A small induction motor inside a routing spindle needs the core that holds its winding.

- Supply: three phases at up to 1,333 Hz, two poles. Torque is 8.4 Ncm in bursts.
- Rotor: 14.7 mm across and 38 mm long, turning in bearings at up to 80,000 rpm.
- Barrel: 26 mm bore with a stop at its front end. The core enters from the rear and must give its heat to the barrel, which is the only cooling.
- Length: the next part stands 51 mm behind the stop, and 9 mm of end winding must fit before it.
- Winding: twelve bundles of 39 enamelled wires, each wire 0.375 mm thick. The number of turns is still to be tested. The wires need insulation from the core.
- Quantity: 1,000 a year.

At 1,333 Hz solid iron would heat itself with eddy currents, so the core is a stack of stamped sheets, 190 of them at 0.2 mm. It is 38 mm long like the rotor. The 15 mm bore leaves an air gap of 0.15 mm, and is ground after stacking because the sheets' edges alone would not keep so small a gap even.

The twelve slots have 9.5 mm² each. The copper takes 39 x 0.11 = 4.3 mm², under half, which leaves room for enamel, a 0.1 mm epoxy lining and winding by hand or tool. The 1 mm mouths let the wires in. The slots' corners have 0.5 mm radii.

Teeth are 1.3 mm wide and the ring behind the slots is 2.28 mm thick. With two poles, the teeth see 3.93 / 1.3 = 3.0 times the gap's flux density and the ring 7.5 / 2.28 = 3.3 times, so neither is much the tighter.

The outside is 25.96 mm. That leaves a bond line of 0.02 mm, thin enough to pass heat.

The model, in FreeCAD:

```python
"""Stator core."""

import math

import FreeCAD as App
import Part
from FreeCAD import Vector

CORE_L = 38
STATOR_OD = 26
STATOR_ID = 15
SLOTS, SLOT_IN, SLOT_OUT, TOOTH, SLOT_MOUTH = 12, 8, 10.7, 1.3, 1


def stator_slot():
    # The sides run parallel to the middle of the teeth next to the slot
    a_in = math.pi / SLOTS - math.asin(TOOTH / 2 / SLOT_IN)
    a_out = math.pi / SLOTS - math.asin(TOOTH / 2 / SLOT_OUT)
    x_in, y_in = SLOT_IN * math.cos(a_in), SLOT_IN * math.sin(a_in)
    x_out, y_out = SLOT_OUT * math.cos(a_out), SLOT_OUT * math.sin(a_out)
    p1 = Vector(x_in, -y_in, 0)
    p2 = Vector(x_out, -y_out, 0)
    p3 = Vector(x_out, y_out, 0)
    p4 = Vector(x_in, y_in, 0)
    profile = Part.Wire([
        Part.LineSegment(p1, p2).toShape(),
        Part.Arc(p2, Vector(SLOT_OUT, 0, 0), p3).toShape(),
        Part.LineSegment(p3, p4).toShape(),
        Part.Arc(p4, Vector(SLOT_IN, 0, 0), p1).toShape(),
    ])
    slot = Part.Face(profile).extrude(Vector(0, 0, CORE_L))
    corners = [e for e in slot.Edges if abs(e.BoundBox.ZLength - CORE_L) < 0.01]
    return slot.makeFillet(0.5, corners)


stock = 0

core = Part.makeCylinder((STATOR_OD - 0.04) / 2 + stock, CORE_L)
core = core.cut(Part.makeCylinder(STATOR_ID / 2 - stock, CORE_L))

slot = stator_slot()
mouth = Part.makeBox(2, SLOT_MOUTH, CORE_L, Vector(SLOT_IN - 1, -SLOT_MOUTH / 2, 0))
cutters = []
for i in range(SLOTS):
    for tool in (slot, mouth):
        cutters.append(tool.rotated(Vector(0, 0, 0), Vector(0, 0, 1), i * 360 / SLOTS))

result = core.cut(cutters)
Part.show(result)
```
